Setters swap these wheels by hand to alter a gear ratio. This one has 40 teeth and runs with an 80-tooth wheel, module 2.5, 20° pressure angle, at 150 mm centres. It slides on a 30 mm shaft or sleeve over a key 8 mm wide that stands 3 mm proud.

Each wheel has a 22 mm space. On a shaft, a nut clamps it end to end with a collar; on a sleeve, it sits beside a second wheel or a collar. Wheels in neighbouring spaces mustn't rub at the teeth. Torque is 25 N m; speed is up to 2500 rpm, on the feed worm's shaft in rapid traverse. The gear room is closed and only lightly oiled. With six in each machine we need 240 a year, all interchangeable.

Tooth load is 25 N m / 50 mm = 500 N. On a 20 mm face that bends the tooth by 500 / (20 × 2.5 × 0.39) = 26 MPa, so wear decides the material. 42CrMo4, nitrided, gives a hard flank with little distortion, and the teeth can stay as hobbed.

The hub is 50 mm in diameter and fills the 22 mm space, so on a shaft the nut clamps it hard against the collar. The teeth stop 1 mm short on each side, which leaves 2 mm between neighbouring rims.

Both mouths of the bore have a 1 mm chamfer: the wheel starts easily on the shaft whichever way round the setter holds it. The blank is turned, the keyway broached and the teeth hobbed; the bore is ground after nitriding.

The part in FreeCAD (millimetres):

```python
"""Small change gear."""

import math
import FreeCAD as App
import Part
from FreeCAD import Vector

Z = Vector(0, 0, 1)
PRESSURE_ANGLE, BACKLASH = 20, 0.05  # each tooth is thinned by this part of its module
JOURNAL = 30
CHANGE_MODULE = 2.5
CHANGE_SMALL = 40
CHANGE_WIDTH = 22
KEYS = {30: (8, 7, 4)}


def polar(radius, degrees):
    return Vector(radius * math.cos(math.radians(degrees)), radius * math.sin(math.radians(degrees)), 0)


def lead_in(shape, d, point, axis, size=1):
    """Chamfers the mouth of a bore; the axis points out of it."""
    return shape.cut(Part.makeCone(d / 2 + size, d / 2, size, point, -axis))


def half_tooth(module, teeth, radius):
    """Half the angle, in degrees, that an involute tooth fills at a radius."""
    pitch, pressure = module * teeth / 2, math.radians(PRESSURE_ANGLE)
    roll = math.acos(min(1, pitch * math.cos(pressure) / radius))
    return math.degrees((math.pi / 2 - BACKLASH) / teeth + math.tan(pressure) - pressure - math.tan(roll) + roll)


def spline(points):
    curve = Part.BSplineCurve()
    curve.interpolate(points)
    return curve.toShape()


def gear_face(module, teeth):
    """The section of an involute wheel, with a tooth on +x."""
    pitch = module * teeth / 2
    root, tip = pitch - 1.25 * module, pitch + module
    flank = [(r, half_tooth(module, teeth, r)) for r in (root + (tip - root) * k / 5 for k in range(6))]
    rim = []
    for middle in (360 * k / teeth for k in range(teeth)):
        up = [polar(r, middle - half) for r, half in flank]
        down = [polar(r, middle + half) for r, half in flank[::-1]]
        rim += [spline(up), Part.Arc(up[-1], polar(tip, middle), down[0]).toShape(), spline(down),
                Part.Arc(down[-1], polar(root, middle + 180 / teeth), polar(root, middle + 360 / teeth - flank[0][1])).toShape()]
    return Part.Face(Part.Wire(rim))


def toothed(module, teeth, z0, z1):
    """A toothed disc with a tooth on +x."""
    face = gear_face(module, teeth).translated(Vector(0, 0, z0))
    return face.extrude(Vector(0, 0, z1 - z0))


def keyway_floor(d):
    _, height, depth = KEYS[d]
    return d / 2 - depth + height + 0.3


def keyed_bore(shape, d, z0, z1):
    width = KEYS[d][0]
    bore = Part.makeCylinder(d / 2, z1 - z0, Vector(0, 0, z0))
    keyway = Part.makeBox(keyway_floor(d), width, z1 - z0, Vector(0, -width / 2, z0))
    return shape.cut(bore).cut(keyway)


teeth = CHANGE_SMALL

gear = toothed(CHANGE_MODULE, teeth, 1, CHANGE_WIDTH - 1)
gear = gear.fuse(Part.makeCylinder(50 / 2, CHANGE_WIDTH)).removeSplitter()
gear = keyed_bore(gear, JOURNAL, 0, CHANGE_WIDTH)
for mouth, axis in ((Vector(0, 0, 0), -Z), (Vector(0, 0, CHANGE_WIDTH), Z)):
    gear = lead_in(gear, JOURNAL, mouth, axis)

result = gear
Part.show(result)
```
